In a body-weight-support harness, this strap joins a buckle near the patient's shoulder to a snap hook at the front of the waist. A therapist sets its length by hand.

- Distance from the buckle's fixed bar to the hook's bar: 300 to 750 mm.
- The hook's strap bar is 6 mm thick and takes 50 mm width.
- The buckle is a ladder lock with a 51 mm window. It has a 6 mm round middle bar and an opening of 3.5 mm at its locking edge.
- The load is 675 N at rest if this strap carries its side alone, and 2 kN in a fall.
- The strap must not leave the buckle even if the lock slips.
- It meets sweat and disinfectant.
- 240 a year are needed.

Two fittings for 50 mm width settle the webbing: woven polyester, 50 × 1.5 mm, with a strength of 15 kN against 2 kN in a fall.

At the hook the webbing goes round the bar and back along itself for 100 mm, with a 24 mm eye left free. Four bar tacks close the loop. At 2 kN each they hold 8 kN, four times the fall load.

The other end runs through the ladder lock, where the loaded strand presses on the tail. That is friction, so the tail needs a stop. I fold its end into four plies, 45 mm long, and sew them with three bar tacks. The fold is 4 × 1.5 = 6 mm thick and cannot pass the 3.5 mm opening.

With the two bars about 580 mm apart, the tail reaches 445 mm below the buckle's fixed bar. That leaves enough to let the strap out to 750 mm before the fold arrives.

The webbing is cut to length and its loop sewn round the hook's bar. The free end then goes through the buckle, and only after that is the fold sewn, since it could not pass the opening.

CAD program (FreeCAD, mm):

```python
"""Front strap, as it hangs: y is up, the front is toward -x, and the width lies along z.
The origin is the eye above, from which this side of the harness hangs. The buckle's fixed bar is at (-15, -362) and the hook's bar at (-65, -936)."""

import math
import FreeCAD as App
import Part
from FreeCAD import Vector

LINK_WIRE = 7
LINK_L = 59
SWING_X, SWING_Z = 205, 2037
WEB_W = 50
WEB_T = 1.5
SEAM_GAP = 0.2
SEWN_L = 100
LOOP_EYE = 24
TACK_W, TACK_PITCH, TACK_EDGE, TACK_PROUD = 3, 18, 4, 0.15
YOKE_SEAM = 85
WIRE = 6
DELTA_H = 55
DEE_W = 47
DEE_SIDE = 22
DEE_Z = 995
CLIP_HOOK_L = 70
CLIP_HOOK_WIRE = 6
BUCKLE_L = 58
MIDDLE_BAR = (20, 11)
LOCK_AT = 23.5
LOCK_R = 1.5
NIP_GAP = 0.05
FRONT_BUCKLE = 170
FRONT_TAIL = 445
TAIL_LIFT = 12
TAIL_FOLD = 45
FOLD_PLIES, FOLD_EASE, FOLD_EYE, FOLD_TACKS = 4, 6, 11, 3
VEST_T = 5
BELT_HALF = 176
BELT_SIDE_Y = -4
BELT_SIDE_R = 55
BELT_TURN = 66
TAB_AT = 25


def heading(angle):
    return Vector(math.cos(math.radians(angle)), math.sin(math.radians(angle)), 0)


def course(stations):
    """The straights and turns of a band's centre line. A station (x, y, r) is a centre that it passes at radius r, anticlockwise if r is positive; its two ends have r = 0.
    Gives (start, end, direction) of each straight, and (radius, angle) of each turn between them."""
    straights = []
    for (x0, y0, r0), (x1, y1, r1) in zip(stations, stations[1:]):
        way = math.degrees(math.atan2(y1 - y0, x1 - x0) - math.asin((r1 - r0) / math.hypot(x1 - x0, y1 - y0)))
        straights.append((Vector(x0, y0, 0) - heading(way + 90) * r0, Vector(x1, y1, 0) - heading(way + 90) * r1, way))
    turns = [(abs(r), (b[2] - a[2]) % math.copysign(360, r)) for a, b, (_, _, r) in zip(straights, straights[1:], stations[1:])]
    return straights, turns


def course_edge(stations, aside):
    """The line that runs beside a course, so far to its left."""
    straights, turns = course(stations)
    edges = []
    for i, (start, end, way) in enumerate(straights):
        left = heading(way + 90) * aside
        edges.append(Part.LineSegment(start + left, end + left).toShape())
        if i < len(turns):
            (x, y, r), (_, angle) = stations[i + 1], turns[i]
            points = [Vector(x, y, 0) - heading(way + 90 + angle * share) * (r - aside) for share in (0, 0.5, 1)]
            edges.append(Part.Arc(*points).toShape())
    return edges


def band_section(stations, thickness):
    """The edge view of a band of cloth or sheet along its course."""
    straights, _ = course(stations)
    left = course_edge(stations, thickness / 2)
    right = course_edge(stations, -thickness / 2)
    ends = []
    for tip, way in ((straights[0][0], straights[0][2]), (straights[-1][1], straights[-1][2])):
        half = heading(way + 90) * (thickness / 2)
        ends.append(Part.LineSegment(tip + half, tip - half).toShape())
    return Part.Face(Part.Wire(left + [ends[1]] + right[::-1] + [ends[0]]))


def band(stations, thickness, width):
    section = band_section(stations, thickness)
    section.translate(Vector(0, 0, -width / 2))
    return section.extrude(Vector(0, 0, width))


ROUND_BAR = (WIRE + WEB_T) / 2 + 0.05  # webbing's centre line round a bar
LAP = WEB_T + SEAM_GAP
ON_PAD = (VEST_T + WEB_T) / 2
FACET_OUT, FACET_ALONG = heading(-BELT_TURN), heading(-BELT_TURN - 90)
BELT_SIDE_CENTRE = Vector(BELT_HALF - BELT_SIDE_R, BELT_SIDE_Y, 0)
FACET_START = BELT_SIDE_CENTRE + FACET_OUT * BELT_SIDE_R
DEE_OFF = ON_PAD + ROUND_BAR
DEE_AT = FACET_START + FACET_ALONG * TAB_AT + FACET_OUT * DEE_OFF
DEE_TOP = DEE_Z + DEE_SIDE + DEE_W / 2
LEAN = math.degrees(math.atan2(SWING_X - DEE_AT.x, SWING_Z - DEE_TOP))
DELTA_TOP = -LINK_L + (LINK_WIRE + WIRE) / 2
RING_BAR = Vector(0, DELTA_TOP - DELTA_H, 0)
FORK = RING_BAR - Vector(0, YOKE_SEAM, 0)
ROUND_EDGE, TAIL_LEVEL = LOCK_R + WEB_T / 2, WEB_T + NIP_GAP
LOCK_LEVEL = TAIL_LEVEL + ROUND_EDGE
FOLD_R = 1.5 * WEB_T + 0.05


def below_eye(z):
    return (z - SWING_Z) / math.cos(math.radians(LEAN))


FRONT_REACH = Vector(DEE_AT.y, below_eye(DEE_TOP), 0) - FORK
CLIP_HOOK_AT = FRONT_REACH.Length + (WIRE + CLIP_HOOK_WIRE) / 2 + 0.05 - CLIP_HOOK_L
FRONT_LEG = (FORK, Vector(FRONT_REACH).normalize(), -1)


def on_leg(leg, at, stations):
    """Stations (along, outward, r) laid on a leg from at."""
    origin, way, hand = leg
    outward = Vector(-way.y, way.x, 0) * hand
    points = [(origin + way * (at + u) + outward * n, r * hand) for u, n, r in stations]
    return [(point.x, point.y, r) for point, r in points]


def backward(stations):
    return [(x, y, -r) for x, y, r in reversed(stations)]


def sewn_loop(stations, length):
    """A course whose last station is a bar goes on round it, and back along itself."""
    (x, y, r), way, ease = stations[-1], course(stations[-2:])[0][0][2], 10
    side = abs(r)
    return stations + on_leg((Vector(x, y, 0), heading(way), -r / side), 0, [(-6, ease - side, -ease), (-LOOP_EYE, side - LAP - ease, ease), (-length, side - LAP, 0)])


def stop_fold(stations, leg, at, level):
    """A tail that runs along a leg is doubled, and doubled again: four plies, which cannot pass the locking edge."""
    outer, ease_level = FOLD_R + LAP, (FOLD_PLIES - 1) * LAP + FOLD_EASE
    fold = [(0, outer, outer), (-FOLD_EYE, ease_level, -FOLD_EASE), (FOLD_EYE - TAIL_FOLD, ease_level, -FOLD_EASE), (-TAIL_FOLD, 2 * LAP + FOLD_R, FOLD_R),
            (-FOLD_EYE, ease_level, FOLD_EASE + LAP), (0, outer, -FOLD_R), (-TAIL_FOLD, LAP, 0)]
    return stations + on_leg(leg, at, [(u, level + n, r) for u, n, r in fold])


def through_buckle(leg, at):
    """Over the tail at the locking edge, round the middle bar, and out under that edge."""
    return on_leg(leg, at, [(LOCK_AT, LOCK_LEVEL, -LOCK_LEVEL), (*MIDDLE_BAR, -ROUND_BAR), (LOCK_AT, LOCK_LEVEL, ROUND_EDGE)])


def hanging_tail(leg, at, length):
    ease, level = 100, TAIL_LEVEL + TAIL_LIFT
    lifted = on_leg(leg, at, [(BUCKLE_L + 5, TAIL_LEVEL + ease, ease), (length / 2 + BUCKLE_L, level - ease, -ease)])
    return stop_fold(through_buckle(leg, at) + lifted, leg, at + length, level)


def front_strap_course():
    laced = hanging_tail(FRONT_LEG, FRONT_BUCKLE, FRONT_TAIL)
    return backward(sewn_loop(backward(laced) + on_leg(FRONT_LEG, CLIP_HOOK_AT, [(0, 0, ROUND_BAR)]), SEWN_L))


def loop_tacks(stations, lap):
    """The bar tacks that close the loop at the start of a course, each as a place, its direction and its depth."""
    straights, turns = course(stations)
    start, _, way = straights[0]
    loop = next(angle for _, angle in turns if abs(angle) > 150)
    seam = start + heading(way + 90) * (math.copysign(LAP - TACK_PROUD - WEB_T / 2, loop) / 2)
    return [(seam + heading(way) * at, way, LAP + TACK_PROUD + WEB_T / 2) for at in range(TACK_EDGE, lap - LOOP_EYE - TACK_W, TACK_PITCH)]


def tack_through(at, way, plies):
    return at, way, (plies - 1) * LAP + WEB_T + 2 * TACK_PROUD


def fold_tacks(stations):
    """Through all four plies of the fold that ends a course."""
    straights, turns = course(stations)
    (start, _, way), first = straights[-1], FOLD_EYE + TACK_W
    middle = start + heading(way + math.copysign(90, turns[-1][1])) * (LAP / 2)
    return [tack_through(middle + heading(way) * (first + k * (TAIL_FOLD - 2 * first) / (FOLD_TACKS - 1)), way, FOLD_PLIES) for k in range(FOLD_TACKS)]


def sewn_band(stations, width, tacks):
    webbing = band(stations, WEB_T, width)
    tack_l = width - 2 * TACK_EDGE
    boxes = []
    for at, way, depth in tacks:
        box = Part.makeBox(TACK_W, depth, tack_l, Vector(-TACK_W / 2, -depth / 2, -tack_l / 2))
        box.rotate(Vector(0, 0, 0), Vector(0, 0, 1), way)
        box.translate(at)
        boxes.append(box)
    return webbing.multiFuse(boxes).removeSplitter()


run = front_strap_course()

result = sewn_band(run, WEB_W, loop_tacks(run, SEWN_L) + fold_tacks(run))
Part.show(result)
```
